Inside a gimbal's camera ball, one frame joins the camera, both tilt bearings' hubs and the shell. Origin at the ball's centre: x aft, y right, z up, in mm.
- Tilt motor at y -27.5: pilot 14.97; M2 threads at x ±8, z ±8. Its screws can only be driven from the far side.
- Idler hub at y 27.5: spigot 14.97, 2 long; four M2 screws at radius 10.5, on the x and z directions.
- A 2 mm dowel on each side at x 4.3, z -10.5.
- Camera: 34 wide, z -18 to 17, slid in from behind; M2 inserts below at x ±7, y ±11. It must shift 0.5 fore and aft for balance.
- Front shell: faces x 0; M2 threads at y ±22.5, z ±22.8.
- Control board above: holes at x ±11, y ±12.5.
- Shell's hollow: radius 42.4, flat at y ±28.4; between them, cones about the y axis narrow it from radius 38.7 at y ±17.2 to 23.7 at the flats.
- Landing load 50 N. 500 a year.

Everything that must stay aligned with the lens hangs on this frame, so it is one piece of 6061-T6, milled from all six sides and left bare inside the ball.

It is a box open fore and aft. Two cheeks, 3.2 mm thick, take the tilt hubs in 15 mm bores. Two decks, 3 mm thick, lie above and below the camera, which rests on the lower one with 1 mm free above it. Cheeks and decks stop short of each other at the corners, where only a 6 mm bulkhead joins them; it spreads into four ears for the front shell's screws.

The motor's screws sit inside the far cheek's reach, so the idler cheek has four 4.6 mm holes in line with them. An M2 head and its driver pass straight through before the idler hub and the camera are fitted.

Slots in the lower deck give the camera its ±0.5 mm of trim. Short studs lift the control board 2 mm and lengthen its threads to 5 mm. Windows in both decks save weight.

The part in build123d (millimetres):

```python
"""Camera carrier."""

import math
from build123d import *

M2 = 2
M2_CLEAR = 2.2
CORE = {1.6: 1.25, 2: 1.6, 2.5: 2.05}  # tap drills
PIN_HOLE = 2.03
LEAD = 0.3  # lead-in of seats and spigots
PILOT_R = 7.5
BELL_SQUARE = 16
DOWEL_ANGLE = 67.5
BLEND = 2.1
IDLER_SCREW_R = 10.5
CHEEK, CHEEK_H, CARRIER_L = (24.3, 27.5), 13, 14
DECK, DECK_W, DECK_WINDOW, BULKHEAD, WINDOW_R = (18, 21), 16, (20, 14), 6, 3.2
EAR = (22.5, 22.8)
EAR_R = 3.2
ACCESS_D = 4.6
CONTROL_HOLES = (11, 12.5)
STUD = (2.25, 2)
CAMERA_FEET, BALANCE_SLOT = (7, 11), 1
CONTROL_Z = DECK[1] + STUD[1]
DOWN = (Align.CENTER, Align.CENTER, Align.MAX)
UP = (Align.CENTER, Align.CENTER, Align.MIN)
CUT = Mode.SUBTRACT


def polar(r, angle):
    return r * math.cos(math.radians(angle)), r * math.sin(math.radians(angle))


def corners(a, b):
    return [(a, b), (-a, b), (-a, -b), (a, -b)]


BELL_HOLES = corners(BELL_SQUARE / 2, BELL_SQUARE / 2)
DOWEL = polar(BELL_SQUARE / math.sqrt(2), DOWEL_ANGLE)
IDLER_HOLES = [polar(IDLER_SCREW_R, 90 * k) for k in range(4)]
IDLER = Plane((0, 0, 0), x_dir=(1, 0, 0), z_dir=(0, 1, 0))


def outline(points, plane=Plane.XY):
    """A polygon; a third number rounds that corner."""
    with BuildSketch(plane) as sketch:
        with BuildLine():
            Polyline(*[p[:2] for p in points], close=True)
        make_face()
        for p in points:
            if len(p) > 2:
                fillet(sketch.vertices().sort_by_distance((p[0], p[1], 0))[0], p[2])
    return sketch.sketch


def bore(d, depth):
    Cylinder(d / 2, depth, align=DOWN, mode=CUT)


def tapped(d, depth, drilled=0):
    bore(d, depth)
    if drilled:
        bore(CORE[d], drilled)


def countersunk(d, mouth, depth):
    bore(d, depth)
    Cone(d / 2, mouth / 2, (mouth - d) / 2, align=DOWN, mode=CUT)


def led_in(radius, depth, lead=LEAD):
    """A seat with a chamfered mouth."""
    countersunk(2 * radius, 2 * (radius + lead), depth)


def places(plane, z, points, way=1):
    """Places at points of a plane, at height z, looking along it or back."""
    return [plane.location * Pos(x, y, z) * Rot(0 if way > 0 else 180, 0, 0) for x, y in points]


CENTRE = [(0, 0)]
AFT = Plane.YZ
FEET = corners(*CAMERA_FEET)
STUDS = corners(*CONTROL_HOLES)

(y, z), r = EAR, EAR_R
quarter = [(y - r, DECK[1]), (y - r, z + r, r - 0.2), (y + r, z + r, r - 0.2), (y + r, DECK[1], BLEND), (CHEEK[1], DECK[0], BLEND)]
half = quarter + [(p[0], -p[1], *p[2:]) for p in quarter[::-1]]
with BuildPart() as carrier:
    extrude(outline(half + [(-p[0], *p[1:]) for p in half[::-1]], AFT), BULKHEAD, dir=(1, 0, 0))
    Box(2 * CARRIER_L, 2 * CHEEK[1], 2 * CHEEK_H)
    Box(2 * CARRIER_L, 2 * DECK_W, 2 * DECK[1])
    with BuildSketch(AFT):
        RectangleRounded(2 * CHEEK[0], 2 * DECK[0], WINDOW_R)
    extrude(amount=CARRIER_L, both=True, mode=CUT)
    with Locations(*places(Plane.XY, DECK[1], STUDS)):
        Cylinder(*STUD, align=UP)
    with Locations(*places(Plane.XY, CONTROL_Z, STUDS)):
        tapped(M2, CONTROL_Z - DECK[0])
    with Locations(*places(AFT, BULKHEAD, corners(*EAR))):
        bore(M2_CLEAR, BULKHEAD)
    with Locations(*places(IDLER, CHEEK[1], CENTRE), *places(IDLER, -CHEEK[1], CENTRE, -1)):
        led_in(PILOT_R, CHEEK[1])
    with Locations(*places(IDLER, CHEEK[1], [DOWEL])):
        bore(PIN_HOLE, 2 * CHEEK[1])
    with Locations(*places(IDLER, CHEEK[1], BELL_HOLES)):  # the driver passes the idler's cheek to reach the motor's screws
        bore(ACCESS_D, CHEEK[1])
        bore(M2_CLEAR, 2 * CHEEK[1])
    with Locations(*places(IDLER, CHEEK[1], IDLER_HOLES)):
        tapped(M2, CHEEK[1] - CHEEK[0])
    with BuildSketch(Plane.XY.offset(-DECK[1])):  # the camera slides in these to trim the pitch axis's balance
        with Locations(*FEET):
            SlotCenterToCenter(BALANCE_SLOT, M2_CLEAR)
    extrude(amount=DECK[1] - DECK[0], mode=CUT)
    with BuildSketch():
        RectangleRounded(*DECK_WINDOW, WINDOW_R)
    extrude(amount=DECK[1], both=True, mode=CUT)

result = carrier.part
```
